In a strap buckle this sliding catch carries the lever's push to two ratchet wheels. The user's fingers pull it back to free the lever. Distances are from the spindle axis along its slide, and sideways from mid-plane.
- Lever plates: 34.1 to 36.6 mm out, with slots 3.5 mm wide from 19.8 to 60.5 mm.
- Wheels: 28.8 to 33.8 mm out, roots at 19 mm, tips at 23.5 mm.
- Frame walls, whose edges also steer and lock it: 26 to 28.5 mm out.
- It rests at 19.8 mm and must draw back 7.7 mm.
- Strap: 50 mm wide, wound to 27 mm radius.
- A spring leg of 1.8 mm wire comes from the right plate, must pass through it about 39.5 mm from the axis, and pushes it inward.
- An 8 mm rod crosses at 60.6 mm, its centre 13.6 mm behind the front face.
- Each wheel takes 2.15 kN. Gloved fingers, outdoors, 200,000 a year.

Wheels, walls and plates all lie side by side, so one flat plate with wings out to 41 mm can reach all three. Its front edge is set back 11.5 mm between the feet to clear the wound strap. The wings are 33 mm long, which leaves 7.7 mm of travel in the slots.

The wheels press 4.05 mm inside the plates' centres: 2.15 kN × 4.05 mm = 8.7 N m. Across the spring's eye, 15.5 mm of 3 mm sheet sees about 370 MPa, easy for hardened C45.

Behind the wings, two arms bend down 18 degrees and end in a turned-up lip. The window between them, 49 × 37.5 mm, takes gloved fingers. It runs through the bends, so it is pierced after forming, when it can no longer distort. The oblong eye, 14 × 4.5 mm, passes the spring's leg. Two shallow ribs guide the pawl sideways between the plates. It is zinc plated last.

The model, in OpenSCAD:

```openscad
// Drive pawl. x runs across from mid-plane, y along the slide from the tips of the feet,
// which rest 19.8 mm from the spindle axis, and z from the back face up to the front face.

$fn = 96;
eps = 0.01;

T = 2.5;
PAWL_T = 3;
PAWL_BEND_R = 6;
WHEEL_T = 5;
// corner radii: usual, and at working edges
CORNER = T / 2;
NICK = 0.6;
GAP = 0.3;
WALL_X = 26;
WING_X = 41;
WHEEL_X = WALL_X + T + GAP;
PLATE_X = WHEEL_X + WHEEL_T + GAP;
FOOT_X = WALL_X - 0.5;
BUMP_H = 1;
DRIVE_WING = 33;
FOOT_L = 11.5;
FOOT_R = 3.5;
ARM_X = PLATE_X - 0.5;
WINDOW_X = 24.5;
WINDOW_FROM = 31.5;
WINDOW_L = 37.5;
WINDOW_R = 4.5;
ARM_FROM = 37;
ARM_L = 28;
ARM_ANGLE = -18;
LIP_L = 13.5;
LIP_ANGLE = 37;
LIP_R = 5;
DRIVE_L = ARM_FROM + ARM_L * cos(ARM_ANGLE) + LIP_L * cos(LIP_ANGLE) + PAWL_T / 2;
EYE_AT = 21;
EYE_L = 14;
EYE_W = 4.5;
RIB_AT = 16.5;
RIB_L = 15;
RIB_TOP = 1.5;
RIB_X = PLATE_X - BUMP_H - RIB_TOP / 2;


// A point along a ray from the origin, and to the left of it.
function at(angle, along, across = 0) =
    [along * cos(angle) - across * sin(angle), along * sin(angle) + across * cos(angle)];

function unit(v) = v / norm(v);

// The arc that rounds the corner at p, between its neighbours.
function corner_arc(before, p, after, r) =
    let (
        a = unit(before - p),
        b = unit(after - p),
        half = acos(a * b) / 2,
        centre = p + unit(a + b) * r / sin(half),
        start = p + a * r / tan(half) - centre,
        from = atan2(start.y, start.x),
        turn = sign(cross(b, a)) * (180 - 2 * half),
        steps = ceil($fn * abs(turn) / 360)
    )
    [for (i = [0:steps]) centre + at(from + turn * i / steps, r)];

// The outline through corners [x, y, radius], each rounded by its own radius.
function round_corners(corners) =
    let (n = len(corners), points = [for (c = corners) [c.x, c.y]])
    [for (i = [0:n - 1])
        each corners[i][2] == 0
            ? [points[i]]
            : corner_arc(points[(i + n - 1) % n], points[i], points[(i + 1) % n], corners[i][2])];

function reversed(list) = [for (i = [len(list) - 1:-1:0]) list[i]];

// The corners of a right half, and their mirror image.
function both_sides(half) = concat(half, [for (c = reversed(half)) [-c.x, c.y, c[2]]]);


module drive_pawl_outline(length = DRIVE_L) {
    polygon(round_corners(both_sides([
        [FOOT_X, FOOT_L, FOOT_R], [FOOT_X, 0, NICK], [WING_X, 0, CORNER], [WING_X, DRIVE_WING, 2],
        [ARM_X, DRIVE_WING, 0.5], [ARM_X, length, LIP_R]
    ])));
}

// The finger window, and the eye for the spring's leg.
module drive_pawl_openings() {
    translate([0, WINDOW_FROM + WINDOW_L / 2])
        offset(r = WINDOW_R)
            square([2 * (WINDOW_X - WINDOW_R), WINDOW_L - 2 * WINDOW_R], center = true);

    hull()
        for (side = [-1, 1])
            translate([side * (EYE_L - EYE_W) / 2, EYE_AT])
                circle(d = EYE_W);
}

knee = [ARM_FROM, PAWL_T / 2];
elbow = knee + at(ARM_ANGLE, ARM_L);
tip = elbow + at(LIP_ANGLE, LIP_L);

// The corners of one face of the sheet, at a distance from its middle, with their bend radii.
function face_line(across) =
    let (middle_r = PAWL_BEND_R + PAWL_T / 2)
    [
        [-eps, PAWL_T / 2 + across, 0],
        concat(knee + at(ARM_ANGLE / 2, 0, across / cos(ARM_ANGLE / 2)), middle_r + across),
        concat(elbow + at((ARM_ANGLE + LIP_ANGLE) / 2, 0, across / cos((LIP_ANGLE - ARM_ANGLE) / 2)),
            middle_r - across),
        concat(tip + at(LIP_ANGLE, 0, across), 0)
    ];

// ribs with 45 degree flanks, each over a pit
module ribs() {
    for (side = [-1, 1])
        translate([side * RIB_X, RIB_AT, 0])
            hull()
                for (end = [-1, 1])
                    translate([0, end * (RIB_L - RIB_TOP) / 2, 0]) {
                        translate([0, 0, -BUMP_H])
                            cylinder(r = RIB_TOP / 2 + BUMP_H, h = BUMP_H);
                        cylinder(r1 = RIB_TOP / 2 + BUMP_H, r2 = RIB_TOP / 2, h = BUMP_H);
                    }
}

// The formed sheet before it is trimmed.
module drive_pawl_form() {
    bottom = face_line(-PAWL_T / 2);
    top = face_line(PAWL_T / 2);

    difference() {
        union() {
            rotate([90, 0, 90])
                linear_extrude(height = 2 * (WING_X + eps), center = true)
                    polygon(round_corners(concat(bottom, reversed(top))));
            translate([0, 0, PAWL_T])
                ribs();
        }
        ribs();
    }
}


intersection() {
    drive_pawl_form();
    linear_extrude(height = 2 * LIP_L, center = true)
        difference() {
            drive_pawl_outline();
            drive_pawl_openings();
        }
}
```
